The flight controller of a six-rotor spray drone (72 x 46 x 18 mm, 85 g) needs a removable floor that fills a twelve-sided opening in the upper body plate, with corners on a 66.5 mm radius, one of them at 0°, rounded to 8.5 mm. The floor rests on six 6 mm posts with M3 threads, 56 mm from the centre at 30°, 90° and so on, and the controller is stuck to its middle with the long side along 0°. Leads up to 3 mm thick run from the controller down towards arms at 0°, 60° and so on, up to 9.5 mm to either side of each arm's line, above live 44 V plugs 27 mm below; the place is dry but shakes, and 300 are needed a year.

Leads will rub on this floor above live plugs, so I make it of an insulator: 2.5 mm phenolic laminate. A lead that chafes through on its edge then finds no metal. Routing cuts the whole outline from sheet without a tool of its own.

The corners lie on a 66 mm radius, which leaves about 0.5 mm all round, so the hatch lifts out freely. Six 3.4 mm holes match the posts.

The leads pass through six slots of 9 x 20 mm, centred 49 mm out on the arms' lines. The 20 mm covers the leads' 9.5 mm to either side. The slots start 44.5 mm from the centre, 8.5 mm beyond the controller's ends, and leave a rim of about 10 mm at their narrowest. Their 3 mm corners let a cutter of up to 6 mm run round them. Square edges would wear into the leads in this shaking, and a severed lead can stop a motor in flight, so the edges of all six slots are rounded to 1 mm, above and below. A stock corner-rounding cutter does this from each side, and leaves 0.5 mm of straight wall between. At both faces the slots are thus 1 mm wider all round; there the rim is still about 9 mm, and the controller's ends are 7.5 mm away. The plate weighs about 42 g.

The part in CadQuery (millimetres):

```python
"""Hatch."""

import math
import cadquery as cq

ARMS = (0, 60, 120, 180, 240, 300)
CLEAR = {3: 3.4, 4: 4.5, 5: 5.5, 6: 6.6}
HATCH_T = 2.5
HATCH_R = 66
HATCH_SLOT = (9, 20)
HATCH_SLOT_R = 49
HATCH_SLOT_ROUND = 1  # on both faces, where the leads rub
SPACER_R = 56


def hatch_outline(grow=0.0):
    return (
        cq.Workplane("XY")
        .polygon(12, 2 * (HATCH_R + grow))
        .extrude(HATCH_T)
        .edges("|Z")
        .fillet(8 + grow)
    )


slots = (
    cq.Workplane("XY")
    .polarArray(HATCH_SLOT_R, 0, 360, len(ARMS))
    .rect(*HATCH_SLOT)
    .extrude(HATCH_T)
    .edges("|Z")
    .fillet(3)
)

plate = (
    hatch_outline()
    .faces(">Z")
    .workplane(origin=(0, 0, 0))
    .polarArray(SPACER_R, 30, 360, len(ARMS))
    .hole(CLEAR[3])
    .cut(slots)
)

# Of the edges on the two faces, only the slots' lie inside the ring of screw holes
plate = (
    plate.edges()
    .filter(
        lambda e: math.hypot(e.Center().x, e.Center().y) < SPACER_R - 2
        and abs(e.Center().z - HATCH_T / 2) > 1
    )
    .fillet(HATCH_SLOT_ROUND)
)

result = plate
```
